Design the body that holds motor, screw and slider of a micro servo on its circuit board, 50,000 a year. Heights are from the board's top, x and y from its centre. The motor, 4 mm in diameter and 12 long, lies along y at x -2.21, height 2.8, with its front at y 7.8; it enters from the rear with a 2.32 mm pinion fitted. The screw lies at x 2.1, height 2.8, in 3 x 1 mm bearings that start at y -9.4 and 8.3. The first takes up to 4.5 N of thrust; against its inner ring turn the screw's flange, 1.5 mm across, on the inside, and a hexagon collar, 1.96 mm across its corners, on the outside. The slider's foot, 4.8 x 2.8 mm, runs at heights 0.8 to 1.8; its body reaches 3.7, and a tab 4.6 x 1.0 mm rises above everything. It travels 4.55 mm each way from y 0 and needs 0.7 mm more to brake. A wiper under the foot runs on two strips printed on the board, 0.04 mm high, within x 0.75 to 3.45 and y -4.0 to 7.6; the body must not stand on them. The board has 1 mm holes for 0.8 mm screws at (-4.95, 7.1), (-4.95, -0.4), (5, ±7.8), and for locating at (-0.5, 7.3), (-0.5, -3.1).

One moulding sets both axes, so the gears' centres depend on one tool. PA6 suits it: the motor is pressed into two hoops bored 3.96 mm, a strain of 1%, and small screws form their own threads in 0.65 mm pilots.

The hoops are 0.6 mm thick with a raised bridge on top that lets them give. The floor is open beneath them, so the core shapes their inside from below. A front wall stops the motor, and its 2.6 mm notch passes the pinion.

The slider runs in a tunnel open at the bottom. Its room is 3.0 mm wide at the base, which keeps the foot from turning, and 15.4 mm long, which leaves 0.73 mm beyond each end of travel. The tab passes a 1.2 mm slot.

Both bearing seats open upward. The thrust bearing drops in between two cheeks; the other slides in from the end, along the screw, and has a shoulder on one side only. Two pegs locate the body, and one is flattened so that the nylon can swell along its length.

The model, in CadQuery:

```python
"""Frame."""

from math import radians, tan
import cadquery as cq

DRAFT = 1
SHUT_DRAFT = 3  # on faces where the mould's halves shut on each other
BOARD_W = 16.9
BOARD_L = 18
PEG_HOLE_D = 1
MODULE = 0.2
PINION_TEETH, GEAR_TEETH = 9, 34
SPREAD = 0.01  # on the centres
CENTRES = MODULE * (PINION_TEETH + GEAR_TEETH) / 2 + SPREAD
PRESS = 0.04  # motor
BOND = 0.06  # room for the glue round the lead-end bearing
LEAD_IN = 0.1
AXIS_H, SCREW_X = 2.8, 2.1
MOTOR_X = SCREW_X - CENTRES
TUNNEL_W, TUNNEL_H, TUNNEL_WALL = 4.3, 4.6, 0.65
TUNNEL_Y0, TUNNEL_Y1 = -10, 9.2
SHOULDER_R, END_R = 1.4, 0.45
ROOM_W, ROOM_H, ROOM_L = TUNNEL_W - 2 * TUNNEL_WALL, TUNNEL_H - TUNNEL_WALL, 15.4
SLOT_W, SLOT_R = 1.2, 0.2
END_HOLE_D = 2.2  # clears the collar, the screw's flange and the inner rings
POCKET_Y, BED_Y = -9.4, 8.3  # where the bearings begin: the lead end's takes all thrust, the gear end's floats
CORING_L, CORING_H = 1.2, 0.7  # under the pocket
CRADLE_Y0, CRADLE_R = -4.3, 0.6
FRONT_WALL, NOSE_NOTCH_D = 0.6, 2.6
HOOP_YS, HOOP_W, HOOP_WALL = (5.4, -0.8), 1.8, 0.6
NOTCH_W, BRIDGE_W, BRIDGE_RISE, BRIDGE_FLANK = 1, 1.5, 0.45, 35
NOTCH_R, BRIDGE_R = 0.2, 0.6
EAR_D, EAR_H, EAR_BLEND, PILOT_D = 2, 2, 0.4, 0.65
EARS = [(-4.95, 7.1), (-4.95, -0.4), (5, 7.8), (5, -7.8)]
PEGS, PEG_D, PEG_L = [(-0.5, 7.3), (-0.5, -3.1)], 0.9, 0.5
PEG_FLATS = 0.65  # across the second peg, which lets the frame swell along its length
BEARING_OD = 3
BEARING_B = 1
MOTOR_D, MOTOR_L, MOTOR_Y = 4, 12, -4.2


def slope(angle):
    return tan(radians(angle))


def across(y):
    """The workplane across the screw at y: its x is X, its y is Z, and it faces -Y."""
    return cq.Workplane("XZ", origin=(0, y, 0))


def trapezoid(x, width, height, draft):
    """The corners of a drafted section that stands on the board, centred on x."""
    half, inset = width / 2, height * slope(draft)
    return [(x - half, 0), (x + half, 0), (x + half - inset, height), (x - half + inset, height)]


def arch(y, width, height, radius, length, both=False):
    """A drafted length of the tunnel with round shoulders, standing on the board."""
    return (
        across(y)
        .polyline(trapezoid(SCREW_X, width, height, DRAFT))
        .close()
        .extrude(length, both=both)
        .edges("|Y and >Z")
        .fillet(radius)
    )


def tunnel_body():
    length = TUNNEL_Y1 - TUNNEL_Y0
    side = (
        cq.Workplane("YZ", origin=(SCREW_X, 0, 0))
        .polyline(trapezoid((TUNNEL_Y0 + TUNNEL_Y1) / 2, length, TUNNEL_H + 1, DRAFT / 2))
        .close()
        .extrude(TUNNEL_W, both=True)
    )
    return (
        arch(TUNNEL_Y1, TUNNEL_W, TUNNEL_H, SHOULDER_R, length)
        .intersect(side)
        .faces("<Y or >Y")
        .edges("not <Z")
        .fillet(END_R)
    )


def tunnel_room():
    """Where the slider runs; its end walls are the hard stops."""
    side = (
        cq.Workplane("YZ", origin=(SCREW_X, 0, 0))
        .polyline(trapezoid(0, ROOM_L, TUNNEL_H, DRAFT / 2))
        .close()
        .extrude(TUNNEL_W, both=True)
    )
    return arch(0, ROOM_W, ROOM_H, SHOULDER_R - TUNNEL_WALL, ROOM_L, both=True).intersect(side)


def hoop_section(radius, bridge_w, blend):
    """A ring's upper half with the raised bridge that lets it give, on legs down to the board."""
    top = AXIS_H + radius + BRIDGE_RISE
    foot = radius + AXIS_H * slope(DRAFT)
    bridge_foot = bridge_w / 2 + radius / 2 * slope(BRIDGE_FLANK)
    bridge = (
        across(0)
        .polyline([
            (MOTOR_X - bridge_foot, top - radius / 2),
            (MOTOR_X + bridge_foot, top - radius / 2),
            (MOTOR_X + bridge_w / 2, top),
            (MOTOR_X - bridge_w / 2, top),
        ])
        .close()
        .extrude(BOARD_L / 2, both=True)
    )
    return (
        across(0)
        .moveTo(MOTOR_X - foot, 0)
        .lineTo(MOTOR_X + foot, 0)
        .lineTo(MOTOR_X + radius, AXIS_H)
        .threePointArc((MOTOR_X, AXIS_H + radius), (MOTOR_X - radius, AXIS_H))
        .close()
        .extrude(BOARD_L / 2, both=True)
        .union(bridge)
        .edges("|Y")
        .filter(lambda e: e.Center().z > AXIS_H + radius / 2)
        .fillet(blend)
    )


def hoop_slices(section):
    """That section over the width of both hoops, whose sides lean so that the mould can shut on them."""
    top = AXIS_H + MOTOR_D / 2 + HOOP_WALL + BRIDGE_RISE
    slices = cq.Workplane("YZ")
    for y in HOOP_YS:
        slices = slices.polyline(
            trapezoid(y, HOOP_W + 2 * top * slope(SHUT_DRAFT), top + 1, SHUT_DRAFT)
        ).close()
    return section.intersect(slices.extrude(BOARD_W, both=True))


def hoop_windows():
    """The room in the hoops, open down through the cradle's floor."""
    return hoop_slices(hoop_section((MOTOR_D - PRESS) / 2, NOTCH_W, NOTCH_R))


def lead_end_bore(run_out=0.0):
    return (
        across(-ROOM_L / 2 + LEAD_IN)
        .center(SCREW_X, AXIS_H)
        .circle(END_HOLE_D / 2)
        .extrude(-ROOM_L / 2 + LEAD_IN - TUNNEL_Y0 + run_out)
    )


def gear_end_bore(run_out=0.0):
    return (
        across(ROOM_L / 2 - LEAD_IN)
        .center(SCREW_X, AXIS_H)
        .circle(END_HOLE_D / 2)
        .extrude(ROOM_L / 2 - LEAD_IN - TUNNEL_Y1 - run_out)
    )


def trough(y, x, diameter):
    """The outline at y of a round bed on a shaft's axis that opens upward with draft."""
    rise, r = TUNNEL_H - AXIS_H + LEAD_IN, diameter / 2
    return (
        across(y)
        .moveTo(x - r, AXIS_H)
        .threePointArc((x, AXIS_H - r), (x + r, AXIS_H))
        .lineTo(x + r + rise * slope(DRAFT), AXIS_H + rise)
        .lineTo(x - r - rise * slope(DRAFT), AXIS_H + rise)
        .close()
    )


def bearing_bed():
    """The gear-end 681 bearing's: open at the top, with a shoulder behind it and a lead-in at its mouth."""
    mouth = TUNNEL_Y1 - 3 * LEAD_IN
    lead_in = cq.Solid.makeLoft([
        trough(mouth, SCREW_X, BEARING_OD).val(),
        trough(TUNNEL_Y1, SCREW_X, BEARING_OD + LEAD_IN).val(),
    ])
    return trough(BED_Y, SCREW_X, BEARING_OD).extrude(BED_Y - mouth).union(cq.Workplane(obj=lead_in))


def end_coring():
    """It takes the lump out of the overhanging end, from below."""
    return (
        cq.Workplane(origin=(SCREW_X, POCKET_Y + CORING_L / 2, 0))
        .placeSketch(cq.Sketch().rect(ROOM_W, CORING_L).vertices().fillet(SLOT_R))
        .extrude(CORING_H, taper=SHUT_DRAFT)
    )


def pilot_holes():
    r = PILOT_D / 2
    hole = (
        cq.Workplane("XZ")
        .polyline([(0, 0), (r + LEAD_IN, 0), (r, 2 * LEAD_IN), (r, EAR_H), (0, EAR_H)])
        .close()
        .revolve(360, (0, 0, 0), (0, 1, 0))
        .val()
    )
    return cq.Workplane().pushPoints(EARS).eachpoint(lambda loc: hole.moved(loc))


motor_front, hoop_r = MOTOR_Y + MOTOR_L, MOTOR_D / 2 + HOOP_WALL
cradle_x = MOTOR_X - hoop_r - AXIS_H * slope(DRAFT)

# cradle, up to the motor's axis
frame = (
    cq.Workplane()
    .moveTo(SCREW_X, CRADLE_Y0)
    .lineTo(SCREW_X, motor_front + FRONT_WALL)
    .lineTo(cradle_x + CRADLE_R / 2, motor_front + FRONT_WALL)
    .tangentArcPoint((-CRADLE_R / 2, -CRADLE_R / 2))
    .lineTo(cradle_x, CRADLE_Y0 + CRADLE_R)
    .tangentArcPoint((CRADLE_R, -CRADLE_R))
    .close()
    .extrude(AXIS_H, taper=DRAFT)
    .union(hoop_slices(hoop_section(hoop_r, BRIDGE_W, BRIDGE_R)))
    .union(tunnel_body())
)

# ears; those beside the tunnel run straight into its wall
for x, y in EARS:
    ear = cq.Workplane(origin=(x, y, 0))
    if x > SCREW_X:
        ear = (
            ear.moveTo(-EAR_D / 2, -EAR_D / 2)
            .lineTo(0, -EAR_D / 2)
            .threePointArc((EAR_D / 2, 0), (0, EAR_D / 2))
            .lineTo(-EAR_D / 2, EAR_D / 2)
            .close()
        )
    else:
        ear = ear.circle(EAR_D / 2)
    frame = frame.union(ear.extrude(EAR_H, taper=DRAFT))

# blends where the ears meet the cradle's and the tunnel's side walls
frame = (
    frame.edges()
    .filter(lambda e: abs(e.Center().z - EAR_H / 2) < 0.1 and abs(e.Center().y) < EARS[-2][1] - EAR_D / 4)
    .filter(lambda e: min(abs(e.Center().x - x) for x in (cradle_x, SCREW_X + TUNNEL_W / 2)) < 0.1)
    .fillet(EAR_BLEND)
)

# the motor's bed, closed by a front wall with a notch that the pinion passes
motor_bed = across(motor_front).center(MOTOR_X, AXIS_H).circle((MOTOR_D - PRESS) / 2).extrude(BOARD_L)
frame = (
    frame.cut(motor_bed)
    .cut(trough(motor_front, MOTOR_X, NOSE_NOTCH_D).extrude(-2 * FRONT_WALL))
    .cut(hoop_windows())
    .cut(tunnel_room())
    .cut(end_coring())
    .cut(pilot_holes())
)

# slot for the tab
slot = (
    cq.Workplane(origin=(SCREW_X, 0, ROOM_H))
    .placeSketch(cq.Sketch().rect(SLOT_W, ROOM_L - 2 * LEAD_IN).vertices().fillet(SLOT_R))
    .extrude(2 * TUNNEL_WALL, taper=-SHUT_DRAFT)
)
frame = frame.cut(slot)

# pocket and bed for the two 681 bearings
frame = (
    frame.cut(trough(POCKET_Y - BOND / 2, SCREW_X, BEARING_OD + BOND).extrude(-(BEARING_B + BOND)))
    .cut(bearing_bed())
    .cut(lead_end_bore(LEAD_IN))
    .cut(gear_end_bore())
)

# pegs that set the frame over the strips
pegs = cq.Workplane().pushPoints(PEGS).circle(PEG_D / 2).extrude(-PEG_L)
flats = (
    cq.Workplane(origin=(*PEGS[1], 0))
    .rarray(1, PEG_FLATS + PEG_HOLE_D, 1, 2)
    .rect(PEG_HOLE_D, PEG_HOLE_D)
    .extrude(-PEG_L)
)
frame = frame.union(pegs).edges("<Z").chamfer(2 * LEAD_IN).cut(flats)

result = frame
```
